The last piece of a walking robot's tail drags on the ground, braces the robot and carries ballast; five are needed a year, for gravel and stone. From its front face and centre line, it joins a neck of 23 x 36 mm that has a spigot 19.7 wide, 9 long and from 16.4 below to 16.25 above the centre, with two pilot holes for 2.2 mm screws from below, 5.5 behind the face and 6.5 to each side; a spring box on the spigot, 19.7 x 13.9, runs back to 23.5. The ground presses with up to 10.4 N on the lower rear edge, 66 mm back and 21 below the centre. A brass weight, 16 across and 6 thick with an M3 countersunk screw, sits underneath, 44 mm back, and users must be able to add 20 g of brass rings there.

A solid block would load the tail's drives for nothing, so this one is a shell with 1.6 mm walls, printed in PA12. The loose powder leaves by the mouth, 20 x 32.8 mm, which later takes the neck's spigot. A sill behind the mouth gives the two screws 4.6 mm of depth, with their heads sunk 2 mm.

The block is 42 high, 69.5 long with its rounded rear, and tapers from 31 to 22.6 mm wide. Where it drags, from 52 mm back, the bottom is solid for 8 mm, so it can wear a long time before the shell opens.

The weight closes a well 16.3 mm wide and 21 deep. A 7 mm post in its middle holds the M3 insert and leaves a ring-shaped room 15 mm high. Brass rings that fill it weigh about 20 g. The weight ends flush with the underside and does not catch.

CAD program (CadQuery, mm):

```python
"""End block. Its open face on x = 0."""

import cadquery as cq

SLIP = 0.15  # a side, between the weight and its well
EDGE = 0.3  # lead-in of turned pieces and their seats
INSERT_DEPTH = 5.2
TAPPING_HOLE = 2.4
TAPPING_HEAD = 4.6
END_L, END_W_FRONT, END_W_REAR, END_H, END_CROWN, END_BEVEL = 66, 31, 22.6, 42, 3.5, 0.8
END_WALL, MOUTH_W, MOUTH_H, MOUTH_L = 1.6, 20, 32.8, 9
SKID_X, SKID_H = 52, 8  # the edge that drags on the ground is solid
END_SCREWS, END_SCREW_SUNK = [(5.5, -6.5), (5.5, 6.5)], 2
WEIGHT_D, WEIGHT_L, WEIGHT_X = 16, 6, 44
WELL_DEPTH, WELL_WALL, WELL_POST_D = 21, 1.2, 7  # the weight shuts a well that takes 20 g of brass rings more


def slab(x0, x1, y0, y1, z0, z1):
    """A block between six faces."""
    return cq.Workplane("XY", origin=(x0, y0, z0)).box(x1 - x0, y1 - y0, z1 - z0, centered=False)


def end_plan(wall=0):
    front, rear = END_W_FRONT / 2 - wall, END_W_REAR / 2 - wall
    return (
        cq.Workplane("XY")
        .moveTo(END_L - wall / 2, rear)
        .lineTo(wall, front)
        .lineTo(wall, -front)
        .lineTo(END_L - wall / 2, -rear)
        .threePointArc((END_L + END_CROWN - wall, 0), (END_L - wall / 2, rear))
        .close()
    )


block = end_plan().extrude(END_H / 2, both=True)
block = block.faces("<Z or >Z").edges().chamfer(END_BEVEL)

# Hollow, with a sill for the neck's screws
block = block.cut(end_plan(END_WALL).extrude(END_H / 2 - END_WALL, both=True))
block = block.union(
    slab(END_WALL, MOUTH_L, END_WALL - END_W_FRONT / 2, END_W_FRONT / 2 - END_WALL, END_WALL - END_H / 2, -MOUTH_H / 2)
)
block = block.cut(slab(0, END_WALL, -MOUTH_W / 2, MOUTH_W / 2, -MOUTH_H / 2, MOUTH_H / 2))
underside = cq.Workplane("XY", origin=(0, 0, -END_H / 2))
screws = underside.pushPoints(END_SCREWS)
block = block.cut(screws.circle(TAPPING_HOLE / 2).extrude((END_H - MOUTH_H) / 2))
block = block.cut(screws.circle(TAPPING_HEAD / 2).extrude(END_SCREW_SUNK))

# Solid skid, and the ballast's well with its post
skid = (
    end_plan()
    .extrude(SKID_H - END_WALL)
    .translate((0, 0, END_WALL - END_H / 2))
    .cut(cq.Workplane("XY").box(2 * SKID_X, 2 * END_W_FRONT, 2 * END_H))
)
block = block.union(skid)

well_r = WEIGHT_D / 2 + SLIP
block = block.union(
    cq.Workplane("XY", origin=(WEIGHT_X, 0, -END_H / 2)).circle(well_r + WELL_WALL).extrude(WELL_DEPTH + WELL_WALL)
)
well = (
    cq.Workplane("XZ", origin=(WEIGHT_X, 0, -END_H / 2))
    .moveTo(0, 0)
    .lineTo(well_r + EDGE, 0)
    .lineTo(well_r, EDGE)
    .lineTo(well_r, WELL_DEPTH)
    .lineTo(WELL_POST_D / 2, WELL_DEPTH)
    .lineTo(WELL_POST_D / 2, WEIGHT_L)
    .lineTo(0, WEIGHT_L)
    .close()
    .revolve(360, (0, 0, 0), (0, 1, 0))
)
block = block.cut(well)
block = block.cut(cq.Workplane("XY", origin=(WEIGHT_X, 0, WEIGHT_L - END_H / 2)).circle(2).extrude(INSERT_DEPTH))

result = block
```
